- Holds a row of hoses and cables in order where they follow a moving arm of a quarry saw.
- Up to ten lines stand in one row, square to the steel surface that carries them. Distances from that surface to their centres:
  - 12 mm lines at 40, 58, 104 and 122 mm
  - 8 mm lines at 74 and 88 mm
  - 16 mm at 142 mm and 14 mm at 163 mm
  - 30 mm lines at 192 and 229 mm
- A 4 mm rubber pad with a hole for each line does the gripping. It is glued to one face of this part and needs support all round.
- No line may touch steel, even when the rubber gives by a few millimetres.
- Load: the lines' own weight and light tugs as the arm folds.
- Outdoors in slurry. 42 are needed a year.

The rubber locates each line, so the steel only has to frame it. One long window is better than ten holes, because a hose can then go in with its fitting on.

I laser-cut the comb from 6 mm S235 and weld it on by its foot. It is 60 mm wide and 259 mm tall. The window follows the lines: 22 to 26 mm wide along the thin ones, and 42 mm along the two 30 mm hoses. That keeps at least 4 mm between any line and the steel.

The sides are 19 mm wide near the foot, where bending is greatest, and 9 mm beside the thick hoses. The closed end, also 9 mm, ties them together and gives the pad its last strip of gluing land. Without it the two sides would be loose fingers that spread when a hose pulls.

The model, in CadQuery:

```python
"""Hose comb."""

import cadquery as cq

LANES = {"feed down": (12, 40), "feed up": (12, 58), "feed signal": (8, 74), "leg signal": (8, 88), "leg down": (12, 104),
    "leg up": (12, 122), "water": (16, 142),
         "motor drain": (14, 163), "motor return": (30, 192), "motor pressure": (30, 229)}  # EN 856 R12 DN16, bent to R200 at the least
COMB_W = 60
COMB_T = 6


def both_sides(half):
    """Corners of a symmetric outline from those of its right half, bottom to top."""
    return half + [(-x, y) for x, y in reversed(half) if x]


COMB_RUN = (LANES["feed down"][1], LANES["motor pressure"][1])


def comb_outline(root):
    return both_sides([(COMB_W / 2, root), (COMB_W / 2, COMB_RUN[1] + COMB_W / 2)])


window = (
    cq.Workplane("XY")
    .polyline(both_sides([(11, COMB_RUN[0] - 11), (13, 160), (21, 172), (21, COMB_RUN[1] + 21)]))
    .close()
    .extrude(COMB_T / 2, both=True)
    .edges("|Z").edges(">>Y[-2]").fillet(8)
    .edges("|Z").edges("<Y").fillet(8)
    .edges("|Z").edges(">Y").fillet(15)
)

comb = (
    cq.Workplane("XY")
    .polyline(comb_outline(0))
    .close()
    .extrude(COMB_T / 2, both=True)
    .edges("|Z").edges(">Y").fillet(15)
    .cut(window)
)

result = comb
```
